This is the flat roof of a crane's engine bonnet, which lifts by hand on two hinges. Measure x forward from the rear edge and y outward from the hinge-side edge. The roof is 1,019 mm long and is welded along its outer rim to a curved side panel of 1.5 mm sheet. The rim lies at y = 169 mm at the rear, swells in an arc to about 423 mm at x = 640 mm, and runs nearly straight from there. The hinge leaves lie under the roof, with M6 threads 25 mm to each side of x = 531 and x = 914 mm, at y = 53 mm. The engine's fan draws part of its 1.3 m³/s through the roof, by a slotted panel that is laid on top. Rain and sun reach it; 30 a year.

Since the roof is flat, it needs no press tool: I laser-cut it from 2 mm DC01 and weld it to the side panel. That is slightly thicker than the panel, because the hinges pull on this sheet at four screws only.

The outer edge follows the inside of the side panel, so the panel's rim locates it for welding. Four 6.6 mm holes match the hinge leaves, and their M6 screws go in from above.

The air opening is a five-sided window with 20 mm corners, about 0.08 m² in area. It begins 135 mm from the hinge-side edge, which leaves an unbroken strip along the hinges. Its outer edge slants at the rear, where the roof narrows, and keeps a border of sheet next to the rim. The slotted panel laps this border and is welded on.

CAD program (build123d, mm):

```python
"""Hood top, with its upper face at Z = 0. The brief's x is X - 223.3, and its y is -525 - Y: the rim lies toward -Y."""

import functools
import math
from build123d import *

PLAN_CENTRE = (-40, -20)
PLAN_R = 1160
SKIN_T = 1.5
HOOD_ROWS = [(750, 30, 30, 360, 0), (870, 0, 0, 390, 0), (1095, 0, 0, 390, 0.08), (1175, 30, 35, 370, 0.08), (1590, 55, 150, 320, 0.08), (1815, 247, 292, 140, 0.113)]
HOOD_DATUM_X = -900
HOOD_FRONT = 980
HOOD_FRONT_ANGLE = -20
HOOD_TOP = 1795
HOOD_FALL = 0.11
BONNET_X = (-678, 335)
BONNET_AXIS = (-530, -18)
BONNET_HINGE_XS = (-150, 230)
ADD, CUT, KEEP = Mode.ADD, Mode.SUBTRACT, Mode.INTERSECT
X, Y, Z = Vector(1, 0, 0), Vector(0, 1, 0), Vector(0, 0, 1)


def rectangle(u, v, r=0):
    return [(u[0], v[0], r), (u[1], v[0], r), (u[1], v[1], r), (u[0], v[1], r)]


def polar(r, degrees, centre=(0, 0)):
    return centre[0] + r * math.cos(math.radians(degrees)), centre[1] + r * math.sin(math.radians(degrees))


def rounded_path(corners, radii, closed):
    """Lines through the corners, with an arc of the given radius in each."""
    runs = []
    for k, (p, r) in enumerate(zip(corners, radii)):
        if not r:
            runs.append([p])
            continue
        a, b = (corners[k - 1] - p).normalized(), (corners[(k + 1) % len(corners)] - p).normalized()
        half = math.radians(a.get_angle(b)) / 2
        runs.append([p + a * (r / math.tan(half)), p + (a + b).normalized() * (r / math.sin(half) - r), p + b * (r / math.tan(half))])
    edges = []
    for run, following in zip(runs, runs[1:] + runs[:closed]):
        edges += [Edge.make_three_point_arc(*run)] if len(run) == 3 else []
        edges += [Edge.make_line(run[-1], following[0])] if (run[-1] - following[0]).length > 1e-4 else []
    return Wire(edges)


def outline(points):
    """A face through points (u, v) or (u, v, corner radius)."""
    turn = sum(a[0] * b[1] - a[1] * b[0] for a, b in zip(points, [*points[1:], points[0]]))
    points = points if turn > 0 else points[::-1]
    return Face(rounded_path([Vector(p[0], p[1]) for p in points], [p[2] if len(p) > 2 else 0 for p in points], True))


def disc(d, centre=(0, 0)):
    return Face(Wire.make_circle(d / 2, Plane((*centre, 0))))


def beside(points, offset, closed=False):
    """The polyline moved to its left by offset."""
    moved, n = [], len(points)
    for k, p in enumerate(points):
        pairs = [(points[(k - 1) % n], p)] * (closed or k > 0) + [(p, points[(k + 1) % n])] * (closed or k < n - 1)
        normals = [Vector(a[1] - b[1], b[0] - a[0]).normalized() for a, b in pairs]
        shift = (normals[0] + normals[-1]) * (offset / (1 + normals[0].dot(normals[-1])))
        moved.append((p[0] + shift.X, p[1] + shift.Y, *([max(p[2] - offset, 1) if p[2] else 0] if len(p) > 2 else [])))
    return moved


def slab(axis, span, shape, mode=ADD):
    """Extrudes an outline, or a face, over span along the axis."""
    across, way = {"X": (Plane.YZ.offset(min(span)), X), "Y": (Plane.XZ.offset(-min(span)), Y), "Z": (Plane.XY.offset(min(span)), Z)}[axis]
    extrude(across * (outline(shape) if isinstance(shape, list) else shape), abs(span[1] - span[0]), dir=way, mode=mode)


def rounds(axis, span, d, centres=((0, 0),), mode=ADD):
    slab(axis, span, Sketch([disc(d, c) for c in centres]), mode)


def holes(axis, span, d, centres=((0, 0),)):
    rounds(axis, span, d, centres, CUT)


def plate(axis, span, shape, drilled=(), windows=()):
    """A cut or folded plate with round holes (d, centres) and windows."""
    with BuildPart() as part:
        slab(axis, span, shape)
        for d, centres in drilled:
            holes(axis, span, d, centres)
        for window in windows:
            slab(axis, span, window, CUT)
    return part.part


HOOD_TOP_PLACE = Pos(HOOD_DATUM_X, 0, HOOD_TOP) * Rot(0, math.degrees(math.atan(HOOD_FALL)), 0)


def on_hood_top(x, y):
    return (x - HOOD_DATUM_X) * math.hypot(1, HOOD_FALL), y


HINGE_SCREWS = [(x, -48) for x in (-25, 25)]


def walled(rows, wall):
    """Rows (height, inset, ...) moved inward by wall, square to the skin."""
    moved = beside([(row[1], row[0]) for row in rows], -wall)
    return [(z, inset, *((row[2] + inset - row[1], row[3] - inset + row[1], row[4]) if len(row) > 2 else ())) for row, (inset, z) in zip(rows, moved)]


@functools.cache
def hood_body(wall=0.0):
    def plan(z, inset, front, corner, fall):
        r, (cx, cy), normal = PLAN_R - inset, PLAN_CENTRE, polar(1, HOOD_FRONT_ANGLE)
        centre = ((HOOD_FRONT - front - corner - normal[1] * (cy - r + corner)) / normal[0], cy - r + corner)
        flat = [*(polar(r, a, PLAN_CENTRE) for a in (180, 225, 270)), *(polar(corner, a, centre) for a in (-90, (HOOD_FRONT_ANGLE - 90) / 2, HOOD_FRONT_ANGLE)), ((HOOD_FRONT - front - normal[1] * cy) / normal[0], cy)]
        p = [Vector(x, y, z - fall * (x - HOOD_DATUM_X)) for x, y in flat]
        return Wire([Edge.make_three_point_arc(*p[:3]), Edge.make_line(p[2], p[3]), Edge.make_three_point_arc(*p[3:6]), Edge.make_line(p[5], p[6]), Edge.make_line(p[6], p[0])])
    return Solid.make_loft([plan(*row) for row in walled(HOOD_ROWS, wall)], ruled=True)


def roof_sheet(corners, drilled, windows=()):
    """A part of the hood's flat top, which is welded to its skin along the rim."""
    rim = (hood_body(SKIN_T + 0.1) & HOOD_TOP_PLACE * Face.make_rect(6000, 6000)).faces()[0]
    with BuildPart() as part:
        extrude(HOOD_TOP_PLACE.inverse() * rim, 2, dir=-Z)
        add(plate("Z", (-2, 0), [on_hood_top(*p) for p in corners], drilled, windows), mode=KEEP)
    return part.part


screws = [(on_hood_top(x, 0)[0] + u, BONNET_AXIS[0] + v) for x in BONNET_HINGE_XS for u, v in HINGE_SCREWS]
window = [(*on_hood_top(x, y), 20) for x, y in ((-400, -660), (-400, -730), (-130, -850), (120, -850), (120, -660))]

result = roof_sheet([p[:2] for p in rectangle(BONNET_X, (-1300, BONNET_AXIS[0] + 5))], [(6.6, screws)], [window])
```
